- High-voltage winding of a voltage transformer that turns 10 kV into 100 V at 50 Hz. The secondary has 240 turns.
- Datum: the centre of the winding, on the axis of the core's upper leg.
- It sits on an insulating paper former, 80 × 65 mm outside with 15 mm corner radii, and 76 mm long. The former is 8 mm thick and lies over the secondary, which is earthed, 90 mm long and so stands out 7 mm at each end. The secondary's two leads, of 3 mm wire, rise from below to the datum's height, 43 mm either side of it along the axis and 40 mm in front.
- Earthed core: its side legs stand 50 mm either side of the datum along the axis, and its lower leg 87.5 mm below.
- The whole is cast in epoxy, whose faces are 75 mm in front and behind and 72.5 mm above. A lead comes down from a top terminal to each end of the winding, and meets it 54.5 mm above the datum.
- Both ends are connected to live phases: 75 kV impulse to earth.
- Thermal limit 400 VA, so 0.04 A.
- 1,200 a year.

The ratio sets the turns: 240 × 10,000 V / 100 V = 24,000. At 0.04 A the current is no problem. Enamelled copper wire of 0.16 mm has 0.02 mm² and carries 2 A/mm².

Insulation decides the shape. The winding is 60 mm long on the 76 mm former, so 8 mm of paper stands out at each end and 20 mm of resin separates it from the core's side legs. An impulse of 75 kV makes 3.8 kV/mm there. The secondary is nearer: it lies 16 mm away along the paper's surface, which makes 4.7 kV/mm, and its leads pass the winding's ends at 11.5 mm, which makes 6.5 kV/mm on average and more at the thin wire. Through the 8 mm former it makes 9.4 kV/mm. All three have to be proved by test.

The build is 24 mm on all sides. That gives 24 × 60 = 1,440 mm² for 482 mm² of copper, and the rest is enamel, film between the layers and resin. Outside it measures 128 × 113 mm, which leaves 11 mm of epoxy in front and behind and 31 mm to the lower leg.

It is wound in layers straight onto the former, and its rounded corners keep the fine wire from kinking. So it starts at the innermost layer and finishes at the outermost, and an odd number of layers brings the finish out at the other end. But both leads from the top terminals still reach the winding, and meet the outermost layers. The start's lead touches layers that differ from it by nearly the full 10 kV, and would flash over. The finish's lead is 3 mm thick and covers layers down to 3.5 mm below the outside. They differ from it by up to 1.5 kV, and by 11 kV at the impulse, which the enamel doesn't hold. So the leads' designer is asked to end both 20 mm short of the winding, at the same height, before any is cast, and the start and the finish run out to them through the resin.

A lone wire of 0.16 mm would break easily there, so the first and the last turn are of 0.5 mm enamelled wire, soldered to the fine one, and run on to the leads. The finish runs nearly level. The start climbs 22 mm in 20 mm, and so draws 0.9 mm away from the layers for each millimetre of them that it passes. At its foot it touches no more than 0.6 mm of them, which differ from it by 0.3 kV, and by 2 kV at the impulse: the enamel holds that. The impulse makes 3.8 kV/mm between the start's lead and the outermost layers, 4.7 kV/mm between its run and the same layers, 16 mm away, and 5.4 kV/mm between its run and the secondary, 14 mm away round the paper's edge. All three are averages, and the field is far higher at the thin runs, so they too have to be proved by test.

CAD program (FreeCAD, mm):

```python
"""VT primary."""

import FreeCAD as App
import Part
from FreeCAD import Vector

VT_CORE_BUILD = 35
VT_CORE_W = 50

inside = 15
outside = 39
length = 60

run_d = 0.5  # enamelled wire of the first and the last turn
lead_x, lead_z = 50, 54.5  # the leads are to end here, 20 short of the winding


def block(gap):
    """A block around the core with a gap on all sides, its edges along X rounded by the gap."""
    w = VT_CORE_W + 2 * gap
    h = VT_CORE_BUILD + 2 * gap
    box = Part.makeBox(length, w, h, Vector(-length / 2, -w / 2, -h / 2))
    return box.makeFillet(gap, [e for e in box.Edges if e.BoundBox.XLength > length / 2])


def run(side, height):
    """The wire from a layer's end, at this height on the winding's face, to the lead on that side."""
    foot = Vector(side * length / 2, 0, height)
    way = Vector(side * lead_x, 0, lead_z) - foot
    return Part.makeCylinder(run_d / 2, way.Length, foot, way)


coil = block(outside).cut(block(inside))
start = run(1, VT_CORE_BUILD / 2 + inside + run_d / 2)  # from the innermost layer, on a slant
finish = run(-1, VT_CORE_BUILD / 2 + outside - run_d / 2)  # from the outermost layer

result = coil.fuse(start).fuse(finish)
Part.show(result)
```
